For the control surfaces of a drone's wing we need the outer covering. There are four surfaces, each covered above and below. Measure from the hinge line.
- The fixed trailing edge beside each surface has a round nose of radius 14 about the hinge, then tapers to 1.1 thick at 80 aft. The covering must run flush with it.
- It closes between two end plates, 883 apart.
- It is bonded to a tube of 26 diameter on the hinge line, and to end plugs that follow the same outline 0.95 inside it.
- The wing skin's lip ends 7 ahead of the hinge and 14.25 above and below it; the surface swings ±20° past this.
- Air pressure up to 480 Pa.
- Sun and rain.
- Mass behind the hinge must stay low.
- 240 coverings a year, counting each side singly.

The outline is symmetrical about the chord, so if I split it in that plane, upper and lower coverings are the same part. One forming tool then makes all 240. Each half opens toward the split and lifts off the tool.

I form it in ASA, 0.8 thick, then trim and paint it. The aft panel is free over about 70 mm. 480 Pa on it gives 0.75 x 0.00048 x 70² / 0.8² = 2.8 N/mm² and up to 2 mm of bow, which I accept for the low mass.

Inside, the nose has a radius of 13.2. That leaves 0.2 of glue on the 26 tube along its length, and 0.15 on the end plugs. The length is 882.7, so each end stays 0.15 off its plate. The split edge is cut back 0.09 for the glue between the halves, and at the rear the two walls run together into a solid edge.

CAD program (CadQuery, mm):

```python
"""Elevon skin."""

import math
import cadquery as cq


def sin(degrees):
    return math.sin(math.radians(degrees))


def cos(degrees):
    return math.cos(math.radians(degrees))


SEAM, BUTT = 0.15, 0.09  # the gap at each end plate, and half the gap between the two bonded halves
ELEVON_CHORD = 80
ELEVON_R = 14
ELEVON_SKIN = 0.8
ELEVON_LENGTH = 890
END_FLANGE = 2
HORN_FLANGE = 5
ELEVON_SKIN_LENGTH = ELEVON_LENGTH - END_FLANGE - HORN_FLANGE - 2 * SEAM
ELEVON_TAPER = math.degrees(math.asin((ELEVON_R - 0.55) / ELEVON_CHORD))


def elevon_section(wall=0, end=ELEVON_CHORD):
    """Round about the hinge and tapering aft."""
    r = ELEVON_R - wall
    end = min(end, r / sin(ELEVON_TAPER) - 0.1)
    y, z, edge = r * sin(ELEVON_TAPER), r * cos(ELEVON_TAPER), (r - end * sin(ELEVON_TAPER)) / cos(ELEVON_TAPER)
    return (
        cq.Workplane("YZ")
        .moveTo(y, z)
        .threePointArc((-r, 0), (y, -z))
        .lineTo(end, -edge)
        .lineTo(end, edge)
        .close()
    )


lower_half = cq.Workplane("XY").box(ELEVON_LENGTH, 200, 50).translate((0, 0, BUTT - 25))

result = (
    elevon_section()
    .extrude(ELEVON_SKIN_LENGTH / 2, both=True)
    .cut(elevon_section(ELEVON_SKIN).extrude(ELEVON_LENGTH / 2, both=True))
    .cut(lower_half)
)
```
